Forty a year of the bracket that joins the right shoulder's two drives, please. The first drive swings the arm fore and aft; the second, carried by this bracket, lifts it sideways.

Datum: the centre of the first drive's output face; x backward, y down, z outward.

- Output: a 16 mm spigot, 2 mm proud, and six M3 threads, 6.8 mm deep, on a 26 mm circle, one of them on x.
- Second drive: its mounting plate's face is at x = 36. At z = 4 it has M3 screw holes at y -13, 0 and 13, and reamed 4 mm holes at y ±6.5 for dowels that stand 6 mm into it. The drive's 60 mm body lies along x, with its axis at z = 47.
- Cap: it pivots on a 3 mm pin along x at y -56, z 4, between ears 14.5 mm apart. A 2 mm elastic cord crosses at y -36.
- Cable clip: one M4 screw at (21, 11).

Either drive can give 28 N m for a moment.

The bracket must pass 28 N m twice: from the output into the plate, and round the corner into the next drive. One flat plate does both. I mill it from 6061-T6 in two set-ups, drill its edges in a jig and anodise it black.

It is 8 mm thick, which leaves 9 mm to the second drive's body. A 20 mm radius surrounds the output, with a 16 mm pilot bore and six counterbored M3 holes. At 28 N m each of those screws has to hold 28/0.013/6 = 360 N by friction.

The body runs 38 mm wide to a square end at x 36. Two 4 mm dowels in that edge take 28/0.013 = 2,150 N each, or 67 MPa on average over 8 mm of seat. Three M3 threads, 9 mm deep, clamp the corner.

A 14 mm tongue rises between the cap's ears and holds the pin in a 2.98 mm press fit. Corners of 7 mm blend it into the plate. The cord gets a 2.4 mm hole.

CAD program (CadQuery, mm):

```python
"""Right shoulder hub."""

import math
import cadquery as cq

EDGE_BREAK = 0.3
CLEAR = 3.4  # an M3 screw's clearance hole
SINK = 6.5  # an M3 screw's counterbore
PIN_FIT = 0.02  # a dowel's reamed holes: so much under its size in the plate that keeps it, and over in the other

# The shoulder module's sizes
PLATE = 6
BOLT = 3
OUT = (26, 6)
PILOT = 16

HUB_LOOM_SCREW = (21, -11)
LIFT_Y = 45  # output face of the lift module
LIFT_RING_Y = LIFT_Y - PLATE - 3
HUB_T = 8
HUB_BOLTS = (-13, 0, 13)
# pressed into one plate's edge, they square the corner and carry the joint's torque across it
DOWEL_D, DOWEL_LENGTH, DOWEL_PROUD = 4, 14, 6
DOWEL_SPOTS = (-6.5, 6.5)
CAP_PIN = (-43, 56)  # outward and up from the second drive's axis; the cap hangs on the shoulder's hub and rides on the arm as it lifts
HUB_EYE_Z = 36


def paddle(radius, length, half, thick):
    """A round end at the origin and a square end at x = length."""
    corner = 2
    x, y = length - corner, half - corner
    # the sides touch both the round end and the corner rounds
    turn = math.atan2(y, x) + math.acos((radius - corner) / math.hypot(x, y))
    touch_x, touch_y = radius * math.cos(turn), radius * math.sin(turn)
    end_y = (radius - length * math.cos(turn)) / math.sin(turn)
    return (
        cq.Workplane("XY")
        .moveTo(touch_x, -touch_y)
        .lineTo(length, -end_y)
        .lineTo(length, end_y)
        .lineTo(touch_x, touch_y)
        .threePointArc((-radius, 0), (touch_x, -touch_y))
        .close()
        .extrude(thick)
        .edges("|Z and >X")
        .fillet(corner)
    )


def make_left_shoulder_hub():
    arm = cq.Workplane("XY").box(14, CAP_PIN[1] + HUB_T / 2, HUB_T, centered=(True, False, False))
    plate = (
        paddle(20, LIFT_RING_Y, 19, HUB_T)
        .union(arm)
        .edges("|Z")
        .edges(cq.selectors.BoxSelector((-8, 15, -1), (8, 25, HUB_T + 1)))
        .fillet(7)
    )

    # The pilot bore and screw holes of a plate on a module's output
    plate = (
        plate.faces(">Z")
        .workplane(origin=(0, 0, 0))
        .hole(PILOT)
        .faces("<Z")
        .edges(cq.selectors.NearestToPointSelector((0, 0, 0)))
        .chamfer(EDGE_BREAK)
    )
    plate = (
        plate.faces(">Z")
        .workplane(origin=(0, 0, 0))
        .polarArray(OUT[0] / 2, 0, 360, OUT[1])
        .cboreHole(CLEAR, SINK, BOLT + 0.2)
    )
    plate = (
        plate.faces(">Z")
        .workplane(origin=(0, 0, 0))
        .pushPoints([HUB_LOOM_SCREW])
        .hole(4)
    )

    # Screw holes and reamed dowel holes in the plate's edge
    edge = cq.Workplane("YZ", origin=(LIFT_RING_Y, 0, HUB_T / 2))
    bolts = edge.pushPoints([(y, 0) for y in HUB_BOLTS]).circle(3 / 2).extrude(-9)
    dowels = (
        edge.pushPoints([(y, 0) for y in DOWEL_SPOTS])
        .circle((DOWEL_D - PIN_FIT) / 2)
        .extrude(-(DOWEL_LENGTH - DOWEL_PROUD + 0.5))
    )

    # Holes across the arm
    pin = cq.Workplane("YZ", origin=(-7, CAP_PIN[1], HUB_T / 2)).circle((3 - PIN_FIT) / 2).extrude(14)
    eye = cq.Workplane("YZ", origin=(-7, HUB_EYE_Z, HUB_T / 2)).circle(2.4 / 2).extrude(14)

    return plate.cut(bolts).cut(dowels).cut(pin).cut(eye)


result = make_left_shoulder_hub().mirror("XZ")
```
